A microplate drawer leaves a dark, 37 °C chamber through this upright wall, which also holds two 8 mm guide rods and a door. In mm from the deck, the drawer's midline and the wall's inner face, rods end 5 deep at ±63, 30 up; the drawer is 106 wide from 22 up, with its plate's top at 42.4 and fixed lenses at 48 behind; a clamp's tail strikes the inner face at −63, 38–42 up. The 6 mm door, 148 wide and reaching 64 up, shuts on the outer face and turns about 3 mm pins 9 up and 11 out; its ±54 skirt hangs 4.5 below them, and torsion springs 7 mm long sit beside it; M3 screws join deck and hood (−85 to 108, 64 up) at −73 and 97, 4 out. A 20 N press on the open drawer puts 29 N on these rod ends; 1,500 a year.

Rods, hinge and opening must agree in position, so one piece of 6061-T6 is milled to hold them all. The wall is 8 mm thick, which brings its outer face against the door.

- **Opening:** 114 mm wide, 4 mm clear of the drawer on each side. Its top is at 47 mm, so a badly seated plate strikes it before the lenses at 48. The door overlaps it by 17 mm at sides and top, against light.
- **Rods:** one seat is round; the other lets its rod float 0.5 mm either way, so spacing errors can't bind the drawer. Even on one rod, 29 N gives 29 / (8 x 5) = 0.7 MPa.
- **Hinge:** lugs 8 mm wide hold the pins in 2.98 mm press-fit bores. They start at ±65.5 mm, which leaves 11.5 mm beside the skirt for a spring.
- **Skirt:** its corner swings at √(4.5² + 3²) = 5.4 mm, 2.4 mm into the wall, so a recess there is 2.8 mm deep.

Black anodising cuts reflections.

The model, in CadQuery:

```python
"""Doorway."""

import cadquery as cq

PLATE_T = 8
PITCH = {2: 0.4, 2.5: 0.45, 3: 0.5, 4: 0.7}
CHAMBER_Y = (-85, 108)
CHAMBER_H = 64
WALL_SCREWS = (-73, 97)
LINTEL_Z = 47
ROD_D = 8
ROD_Y = 63
ROD_Z = 30
ROD_SEAT = 5
ROD_PLAY = 0.5
DOOR_T = 6
HINGE_Z = 9
NOTCH_Y = 54
LUG_Y = (65.5, 73.5)
FRAME_W = 106


def span(x, y0, y1, z0, z1, r, depth):
    """A rounded rectangle between its sides, extruded from x."""
    return (
        cq.Workplane("YZ", origin=(x, (y0 + y1) / 2, (z0 + z1) / 2))
        .rect(y1 - y0, z1 - z0)
        .extrude(depth)
        .edges("|X")
        .fillet(r)
    )


def tapped(d, depth):
    """Blind threads, with the core hole under them."""
    core = d - PITCH[d]
    core_depth = depth + 3 * PITCH[d]
    return (
        cq.Workplane("XZ")
        .polyline([
            (0, 0),
            (d / 2, 0),
            (d / 2, -depth),
            (core / 2, -depth),
            (core / 2, -core_depth),
            (0, -core_depth - 0.3 * core),
        ])
        .close()
        .revolve(360, (0, 0), (0, 1))
    )


def wall(y0, y1, height, screws):
    """An upright plate along y, its thickness towards +x, tapped in its foot for the deck and in its top for a cover."""
    plate = (
        cq.Workplane("XY", origin=(0, y0, 0))
        .box(PLATE_T, y1 - y0, height, centered=False)
        .edges("|X and >Z")
        .fillet(2)
    )
    thread = tapped(3, 7)
    for y in screws:
        plate = plate.cut(thread.translate((PLATE_T / 2, y, height)))
        plate = plate.cut(thread.mirror("XY").translate((PLATE_T / 2, y, 0)))
    return plate


def rod_seats():
    """The rod at y = +63 guides; the one at y = -63 floats sideways, so that the drawer can't bind. The wall is pushed up to the rods' ends and then screwed down."""
    d = ROD_D + 0.02
    return (
        cq.Workplane("YZ")
        .pushPoints([(ROD_Y, ROD_Z)])
        .circle(d / 2)
        .extrude(ROD_SEAT)
        .union(
            cq.Workplane("YZ")
            .pushPoints([(-ROD_Y, ROD_Z)])
            .slot2D(2 * ROD_PLAY + d, d)
            .extrude(ROD_SEAT)
        )
    )


part = (
    wall(*CHAMBER_Y, CHAMBER_H, WALL_SCREWS)
    .cut(rod_seats())
    .cut(span(PLATE_T, -FRAME_W / 2 - 4, FRAME_W / 2 + 4, ROD_Z - 10, LINTEL_Z, 3.5, -PLATE_T))
    # room for the door's skirt to swing
    .cut(span(PLATE_T, -NOTCH_Y - 1, NOTCH_Y + 1, -5, HINGE_Z + 7.5, 3.5, -2.8))
)

# hinge lugs
lug = span(PLATE_T, *LUG_Y, HINGE_Z - 3.5, HINGE_Z + 3.5, 1, DOOR_T)
part = part.union(lug).union(lug.mirror("XZ"))

# the pins are pressed in
pins = (
    cq.Workplane("XZ", origin=(PLATE_T + DOOR_T / 2, 0, HINGE_Z))
    .circle(2.98 / 2)
    .extrude(LUG_Y[1] + 1, both=True)
)

result = part.cut(pins)
```
